- Holds the harness at each end of the hollow shaft in a robot joint, so that ±175° of twist stays in the shaft and never reaches the plugs.
- Datum: the shaft's axis. The cores run along it.
- Cores: three of 2.3 mm in a row along x, 2.7 mm apart, the middle one on the axis; an earth core of 1.6 mm at x = −3.2, y = −2.5; two sensor pairs of 0.9 mm at x = ±0.5, y = −2.7.
- Behind the cores stands a steel tongue, 10.4 mm wide, its face at y = 2.4. A cable tie 2.5 mm wide goes round tongue and cores.
- The plugs are already on the harness when this part is fitted.
- No core's insulation may be cut or crushed. Some grease; up to 50 °C outside the arm.
- 6,000 a year.

A tie pulled straight onto the cores would bite into them and still let the round ones turn. A soft block that fills the space between them spreads the pull. I press it in nitrile rubber, which stands grease.

The block is 11 mm wide and 4.5 mm long, so the 2.5 mm tie has rubber on both sides. It is 0.6 mm wider than the tongue: the tie sinks 0.3 mm into each flank before it meets steel.

Each slot is 0.3 mm narrower than its cores, 2.0 mm for the large ones and 1.3 mm for the earth core, so all are squeezed from both sides once the tie is tight.

The plugs can't pass through closed holes. The slot for the sensor pairs therefore runs out through the front as a slit. The slot of the three large cores opens into it, and the earth core's slot into that one. The block is spread, slipped round the harness and shut by the tie. The front corners have a 2 mm radius, for the tie to bend round.

The slit is 1.6 mm wide round the sensor pairs. At that width right in front of the middle large core, its edges would lie 1.28 mm from the axis, 0.13 mm clear of the core, which could turn and carry its twist to the plug. The slit therefore narrows to 0.4 mm from y = −1.0 to y = −2.2, between this core and the sensor pairs. Its edges there lie 1.02 mm from the axis and press 0.13 mm into the core.

CAD program (FreeCAD, mm):

```python
"""Cable grip large."""

import FreeCAD as App
import Part
from FreeCAD import Vector

LANE = 2.7
PAIR_D, PAIR_PITCH = 0.9, 1  # the torque sensor's two pairs
BOND_D, BOND_LANE = 1.6, (-3.2, -2.5)  # the earth core that bridges a joint's bearings
GRIP_W = 11
GRIP_FRONT = -5.2
GRIP_BACK = 2.4
GRIP_R = 2
GRIP_H = 4.5
GRIP_NECK, GRIP_NECK_END = 0.4, -2.2  # the slit is so narrow as far as the sensor's pairs, to hold the middle core
GRIP_SQUEEZE = 0.3  # its slots are so much narrower than the cores, and the tie sinks as far into it
CABLE_D = 2.3  # a core of the trunk that leaves this joint


def make_slot(start, end, width):
    along = (end - start).normalize() * (width / 2)
    side = Vector(-along.y, along.x, 0)
    outline = Part.Wire([
        Part.Arc(start + side, start - along, start - side).toShape(),
        Part.LineSegment(start - side, end - side).toShape(),
        Part.Arc(end - side, end + along, end + side).toShape(),
        Part.LineSegment(end + side, start + side).toShape(),
    ])
    return Part.Face(outline).extrude(Vector(0, 0, GRIP_H))


def make_slit(width, back):
    return Part.makeBox(width, GRIP_W, GRIP_H, Vector(-width / 2, back - GRIP_W, 0))


def make_cable_grip(cable_d):
    """It opens at the slit in which the torque sensor's pairs lie, and so goes round a harness that has its plugs."""
    grip = Part.makeBox(GRIP_W, GRIP_BACK - GRIP_FRONT, GRIP_H, Vector(-GRIP_W / 2, GRIP_FRONT, 0))
    front_corners = [e for e in grip.Edges
                     if abs(e.CenterOfMass.y - GRIP_FRONT) < 1e-6 and abs(e.CenterOfMass.z - GRIP_H / 2) < 1e-6]
    grip = grip.makeFillet(GRIP_R, front_corners)
    grip = grip.cut([
        make_slot(Vector(-LANE, 0, 0), Vector(LANE, 0, 0), cable_d - GRIP_SQUEEZE),
        make_slot(Vector(-LANE, 0, 0), Vector(*BOND_LANE, 0), BOND_D - GRIP_SQUEEZE),
        make_slit(GRIP_NECK, 0),
        make_slit(PAIR_PITCH + PAIR_D - GRIP_SQUEEZE, GRIP_NECK_END),
    ])
    return grip.removeSplitter()


result = make_cable_grip(CABLE_D)
Part.show(result)
```
